A toy drone's black dome gets raised orange stripes, and there is no paint shop. This is the stripe just right of the centre line. Datum: dome centre at the body's seam, x right, y to the nose, z up.
- Dome: ABS, 0.9 mm thick, top at z 20.5, radius 43 across and 64 along.
- It must cover an opening in the dome that runs from y −15 to 12. Its x range is 6.1 to 9.2 at y −15, 7.7 to 13.6 at y 0 and 9.8 to 14.1 at y 12.
- Two 1.5 mm holes go straight down through the dome, at (6.55, −19) and (11.9, 19).
- The next stripe's inner edge lies at x 15.5 at y −22, 20.3 at y 0 and 18 at y 23. Stay right of x 4.
- A round cap, radius 17.5, sits at (0, 39.5).
- Handling loads only.
- 100,000 a year.

With no painting, the colour has to be in the plastic, so the stripe is its own moulding in orange ABS. That also cements well to a dome of the same plastic.

The underside is the dome's own surface, so the glue line stays thin. The outline overlaps the opening by 1.1 mm along its sides, which hides the edge and gives the cement a land. From y −21 to 22 the width swells to about 8 mm in the middle and narrows at both ends.

The edges stand about 0.8 mm proud. A crest along the middle rises with the width, to about 2 mm, so the stripe catches the light as a ridge.

Two pegs, 1.2 mm thick with pointed ends, drop into the 1.5 mm holes. They place the stripe while the cement sets. Both point straight down, so the piece leaves a simple two-part mould.

The part in CadQuery (millimetres):

```python
"""Inner rib right."""

import math
import cadquery as cq

DRAFT = 1
DOME_TOP, DOME_R_ACROSS, DOME_R_ALONG = 20.5, 43, 64
INNER_RIB = [(-21, 5.4, 6.6), (-19, 5.1, 8), (-15, 5, 10.3), (-8, 5.5, 13), (0, 6.6, 14.7), (6, 7.6, 15.3), (12, 8.7, 15.2), (19, 9.9, 13.9), (22, 10.9, 12.5)]  # y, x from, x to
RIB_LAND, RIB_CREST = 0.8, 0.15  # crest height for each mm of width
PEG_D = 1.3


def lean(height, angle=DRAFT):
    return abs(height) * math.tan(math.radians(angle))


def post(d, start, end, draft=DRAFT):
    """A round post, d across at start, that widens toward end."""
    return cq.Workplane("XY", origin=(0, 0, start)).circle(d / 2).extrude(end - start, taper=-draft)


def dome():
    center = DOME_TOP - DOME_R_ACROSS
    half_width = math.sqrt(DOME_R_ACROSS**2 - center**2)
    axis = DOME_TOP - DOME_R_ALONG
    return (
        cq.Workplane("XZ")
        .moveTo(-half_width, 0)
        .threePointArc((0, DOME_TOP), (half_width, 0))
        .close()
        .revolve(100, (0, axis, 0), (1, axis, 0))
        .rotate((0, 0, axis), (1, 0, axis), -50)
    )


def dome_height(x, y):
    ridge = DOME_R_ALONG - DOME_R_ACROSS + math.sqrt(DOME_R_ACROSS**2 - x**2)
    return DOME_TOP - DOME_R_ALONG + math.sqrt(ridge**2 - y**2)


def peg(seat):
    """It stands down from a face at that height, and has a pointed end."""
    shank = post(PEG_D - 0.1, seat - 1.8, seat + 0.7)
    point = post(PEG_D - 0.1 - 2 * lean(0.4, 25), seat - 2.2, seat - 1.8, 25)
    return shank.union(point)


def rib_pegs(rows):
    return [((x0 + x1) / 2, y) for y, x0, x1 in (rows[1], rows[-2])]


def rib(rows):
    """A crested rib that lies on the dome."""
    sections = []
    for y, x0, x1 in rows:
        middle = (x0 + x1) / 2
        rises = [(x0, -1), (x1, -1), (x1, RIB_LAND), (middle, RIB_LAND + RIB_CREST * (x1 - x0)), (x0, RIB_LAND)]
        points = [cq.Vector(x, y, dome_height(x, y) + rise * (1 + (x / 40) ** 2)) for x, rise in rises]
        sections.append(cq.Wire.makePolygon(points, close=True))
    part = cq.Workplane(obj=cq.Solid.makeLoft(sections)).cut(dome())
    for x, y in rib_pegs(rows):
        part = part.union(peg(dome_height(x, y)).translate((x, y, 0)))
    return part


result = rib(INNER_RIB)
```
